Please design the axle for the two front wheels of a portable cement mixer. Measure from the machine's middle plane.

Two steel lugs on the frame carry it, from 308.5 to 313.2 mm out on each side, and will be welded to it. The bought wheels turn on their own ball bearings, bored for a 3/4 inch axle. Each hub runs from 316.4 to 382.4 mm, with a 3 mm washer of 21 mm bore on either side. The wheels must stay on but come off for replacement with hand tools.

Take the loaded machine's full 2,000 N on these two wheels, doubled for bumps. It works outdoors in wet grit. Nothing may reach beyond 430 mm. We need 2,000 a year.

The hubs fix the diameter, so I use 19.05 mm bright bar in S235 and leave its surface as drawn where the wheels run. One bar right across keeps both wheels in line.

Each wheel puts 2,000 N on the axle with bumps, 36.2 mm outside the lug. That is 72 N m on a section modulus of 679 mm³, or 107 MPa against a yield of 225 at this thickness.

The outer washer ends near 385.7 mm. A 5 mm cross hole at 388.0 mm takes a split pin just behind it, so a wheel comes off with pliers and no thread can rust. The bar runs 8 mm past the hole's centre, which makes it 792 mm long.

It is sawn and then drilled in a jig, so that both holes lie in one plane. The exposed middle is powder coated after welding, with the wheel seats masked. Left bare, the seats would rust to the hubs and hold a wheel even with its pin out, so they get waterproof grease before the wheels go on, and again at each wheel change.

CAD program (CadQuery, mm):

```python
"""Axle."""

import cadquery as cq

PLATE = 4.76
LOWER_D = 26.9
AXLE_D = 19.05
RAIL_Y = 295
HUB_L = 66
AXLE_LUG_Y = RAIL_Y + LOWER_D / 2
HUB_Y = AXLE_LUG_Y + PLATE + 3.2
AXLE_PIN_Y, AXLE_PIN_D = HUB_Y + HUB_L + 5.6, 5
AXLE_L = 2 * (AXLE_PIN_Y + 8)

pin_holes = (
    cq.Workplane("XY")
    .pushPoints([(0, -AXLE_PIN_Y), (0, AXLE_PIN_Y)])
    .circle(AXLE_PIN_D / 2)
    .extrude(AXLE_D, both=True)
)

axle = (
    cq.Workplane("XZ")
    .circle(AXLE_D / 2)
    .extrude(AXLE_L / 2, both=True)
    .cut(pin_holes)
)

result = axle
```
